- The bolt that a three-dial code blocks or frees; a button drives it down.
- Datum: dial axis, z from the lock's base, mm.
- Three sleeves, tops at z 11.3, 17.9 and 24.5. Each has a web 1.5 thick under its top, with a Ø2.6 hole and one gap 1.8 wide out to radius 2.3. Elsewhere their bore is Ø4.6.
- At the right code all gaps face +x and the shaft goes 2 down. At a wrong code it stops within about 0.3.
- For a code change the sleeves rise 1.8 and must not turn.
- Button: comes from +x, travels 2 to the left, and meets the shaft between z 30.3 and 33.2.
- Pocket in the body: 5.8 along x, 6.2 across; no turning.
- Return spring: Ø5.4 outside, Ø4.6 inside, standing at z 24.5, 4.7 long, 2.6 to 3.8 N.
- Foot: guided in a bore Ø2.8 with its floor at z 1.9.
- Forced button: 100 N. Yearly need 300,000.

Equal strokes of 2 mm, sideways in and downward out, ask for a 45° ramp. I put it on top of a 5.6 x 6 mm head that slides in the pocket and cannot turn. The head's underside also takes the return spring.

Below it runs a 2.4 mm shaft with three lugs, each 0.3 mm above its web. They reach 2.0 mm from the axis, inside the sleeves' bores, and are 1.4 mm wide for the 1.8 mm gaps. They are 2 mm high, so a sleeve lifted by 1.8 mm still has a lug through the full thickness of its web.

If one lug takes all 100 N, its root sees 100 ÷ (1.4 × 2) = 36 MPa in shear. Die-cast zinc is enough, and ramp and lugs lie in the parting plane. The foot ends at z 4.2, which leaves 0.3 mm over the bore's floor at full stroke. Its chamfer finds that bore at assembly.

The model, in CadQuery:

```python
"""Code shaft. Origin at the foot of the ramp."""

import cadquery as cq

DRAFT = 1.5
CAST_R, FLOOR_R = 0.5, 0.3  # corners of cast outlines, and of their floors
SPARE = 0.3  # margin where the tolerances of several pieces add up
DIAL_Z = 8.5
DIAL_PITCH = 6.6
DIALS = [DIAL_Z + i * DIAL_PITCH for i in range(3)]
SLEEVE_BORE = 4.6
SLEEVE_TOP = 2.8
SHAFT_D, SHAFT_FOOT = 2.4, 4.2
LUG_W, LUG_H, LUG_REACH = 1.4, 2, 2
HEAD_Z, HEAD_L, HEAD_W, HEAD_T = 29.2, 5.6, 6, 1.1
RAMP_X, RAMP_H, RAMP_W = -1.4, 2.9, 3.2  # 45 degrees, down to the right from RAMP_X
RAMP_Z = HEAD_Z + HEAD_T


def drafted(corners, width):
    """An outline in x and z, drawn out to both sides of the parting with draft."""
    outline = cq.Sketch().polygon([*corners, corners[0]]).vertices().fillet(CAST_R)
    return (
        cq.Workplane("XZ")
        .placeSketch(outline)
        .extrude(width / 2, taper=DRAFT)
        .faces("<Y")
        .edges()
        .fillet(FLOOR_R)
        .mirror("XZ", union=True)
    )


def block(x0, x1, z0, z1, width):
    return drafted([(x0, z0), (x1, z0), (x1, z1), (x0, z1)], width)


head = block(-HEAD_L / 2, HEAD_L / 2, -HEAD_T, 0, HEAD_W)
ramp = drafted(
    [(-HEAD_L / 2, -HEAD_T), (RAMP_X + RAMP_H + HEAD_T, -HEAD_T), (RAMP_X, RAMP_H), (-HEAD_L / 2, RAMP_H)],
    RAMP_W,
)
rod = (
    cq.Workplane("XY", origin=(0, 0, -HEAD_T / 2))
    .circle(SHAFT_D / 2)
    .extrude(-(RAMP_Z - HEAD_T / 2 - SHAFT_FOOT))
    .faces("<Z")
    .edges()
    .chamfer(CAST_R)
)
shaft = head.union(ramp).union(rod)

# One lug just above each sleeve's web
lug = (
    cq.Workplane("XY")
    .circle(LUG_REACH)
    .extrude(LUG_H)
    .intersect(cq.Workplane("XY").box(SLEEVE_BORE, LUG_W, LUG_H, centered=(False, True, False)))
)
for z in DIALS:
    shaft = shaft.union(lug.translate((0, 0, z + SLEEVE_TOP + SPARE - RAMP_Z)))

result = shaft
```
